Behind a servo motor's rear bearing, one part must hold the encoder board true to the shaft and back the bearing's preload spring. Datum: the housing's rear face. The bearing bore there is 28.01 mm, and a 20 x 28 mm steel shim, pushed back with 40 N, must be stopped 1.6 mm inside it. Three M2.5 threads lie on a 44 mm circle. The board's underside belongs 10.5 mm behind the face, on three 2.2 x 8 tapping screws through 1.6 mm of board, on a 37 mm circle and 65° anticlockwise from the threads, seen from behind. A 15 mm hub turns in the middle with a 26 mm disc at 6.8 to 7.8 mm. Its M2.5 set screw, 2.7 mm behind the face, enters sideways, 30° clockwise from one thread. Room is a 51 mm circle. It runs at 95 °C; 50,000 a year.

Constant preload at 95 °C calls for a plastic that creeps little, so the carrier is moulded in PPS-GF40. The 40 N spread over about 270 mm² of contact with the shim, which is only 0.15 MPa.

A spigot, 27.95 mm across and 1.6 mm long, centres the part in the bearing's own bore, so board and shaft share one reference. Three ears, 2 mm thick, take the M2.5 screws and stay within 49.8 mm.

A collar with a 30 mm bore surrounds the disc with 2 mm to spare, and a 19 mm hole clears the hub equally. The collar stops 1.5 mm short of the board. Three posts of 4.8 mm rise to 10.5 mm; their 1.9 mm holes are 7.5 mm deep for the 6.4 mm of screw that passes the board. A slot 4 mm wide, open toward the board, admits set screw and key without a slide in the mould.

The part in CadQuery (millimetres):

```python
"""Board carrier. A collar round the code disc, with three ears to the housing and three posts for the board.
Its spigot centres it in the rear bearing's bore and backs the shim and the wave washer."""

import math

import cadquery as cq

COVER_Z = 91
DRAFT = 0.5
CORE_DRAFT = 1
LEAD_IN = 0.3
COVER_SPIGOT_H = 2.5
KEY_ANGLE = 40
REAR_BEARING = (12, 28, 8, 17.1)  # 6001: bore, outside, width, inner ring
REAR_BEARING_Z, SLIDING_PLAY = 82, 0.01
WAVE_H = 1.4
SHIM = (20, 28, 0.5)  # DIN 988; keeps the wave washer off the carrier's plastic
BRAKE_PCD = 44
BRAKE_TURN = 80
BRAKE_HOLE = 2.7
ENCODER_HUB_Z = REAR_BEARING_Z + REAR_BEARING[2]
SEAT_FLOOR_Z = ENCODER_HUB_Z + WAVE_H + SHIM[2]
CARRIER_Z, CARRIER_H, CARRIER_WALL, EAR_W, EAR_T = COVER_Z + COVER_SPIGOT_H, 10.5, 1.4, 5.8, 2
CARRIER_BORE, CARRIER_PLAY, HUB_HOLE, KEY_SLOT_W = 30, 0.06, 19, 4
POST_PCD, POST_D, POST_HOLE, POST_HOLE_L, POST_ANGLE = 37, 4.8, 1.9, 7.5, 65


def half_section(points):
    """A profile of (radius, z) points, to revolve about the axis."""
    return cq.Workplane("XZ").polyline(points).close()


REAR_SEAT_R = (REAR_BEARING[1] + SLIDING_PLAY) / 2

inner, spigot, nose, top = CARRIER_BORE / 2, REAR_SEAT_R - CARRIER_PLAY / 2, SEAT_FLOOR_Z - CARRIER_Z, CARRIER_H - 1.5
collar = half_section([
    (HUB_HOLE / 2, nose), (spigot - LEAD_IN, nose), (spigot, nose + LEAD_IN), (spigot, 0), (inner + CARRIER_WALL + 0.3, 0),
    (inner + CARRIER_WALL + 0.15, top), (inner + 0.15, top), (inner, CARRIER_WALL), (spigot - CARRIER_WALL, CARRIER_WALL),
    (spigot - 2 * CARRIER_WALL, 0), (HUB_HOLE / 2, 0),
]).revolve(360, (0, 0), (0, 1))

# way in for the hub's set screw and its key
key_slot = (
    cq.Workplane("XY", origin=(0, 0, CARRIER_WALL))
    .polarArray(inner, 90 - KEY_ANGLE - BRAKE_TURN, 360, 1)
    .rect(4 * CARRIER_WALL, KEY_SLOT_W)
    .extrude(CARRIER_H, taper=-CORE_DRAFT)
)

ears = (
    cq.Workplane("XY")
    .polarArray(BRAKE_PCD / 2 - EAR_W / 2, 0, 360, 3)
    .slot2D(2 * EAR_W, EAR_W)
    .extrude(EAR_T)
    .cut(cq.Workplane("XY").circle(inner + CARRIER_WALL / 2).extrude(EAR_T))
)

posts = (
    cq.Workplane("XY")
    .polarArray(POST_PCD / 2, POST_ANGLE, 360, 3)
    .circle(POST_D / 2)
    .extrude(CARRIER_H, taper=DRAFT)
)

post_hole = cq.Solid.makeCone(
    POST_HOLE / 2,
    POST_HOLE / 2 - POST_HOLE_L * math.tan(math.radians(DRAFT)),
    POST_HOLE_L,
    cq.Vector(0, 0, 0),
    cq.Vector(0, 0, -1),
)

carrier = (
    collar.cut(key_slot)
    .union(ears)
    .union(posts)
    .copyWorkplane(cq.Workplane("XY", origin=(0, 0, EAR_T)))
    .polarArray(BRAKE_PCD / 2, 0, 360, 3)
    .hole(BRAKE_HOLE)
    .copyWorkplane(cq.Workplane("XY", origin=(0, 0, CARRIER_H)))
    .polarArray(POST_PCD / 2, POST_ANGLE, 360, 3)
    .cutEach(lambda loc: post_hole.moved(loc), useLocalCoords=True)
)

result = carrier
```
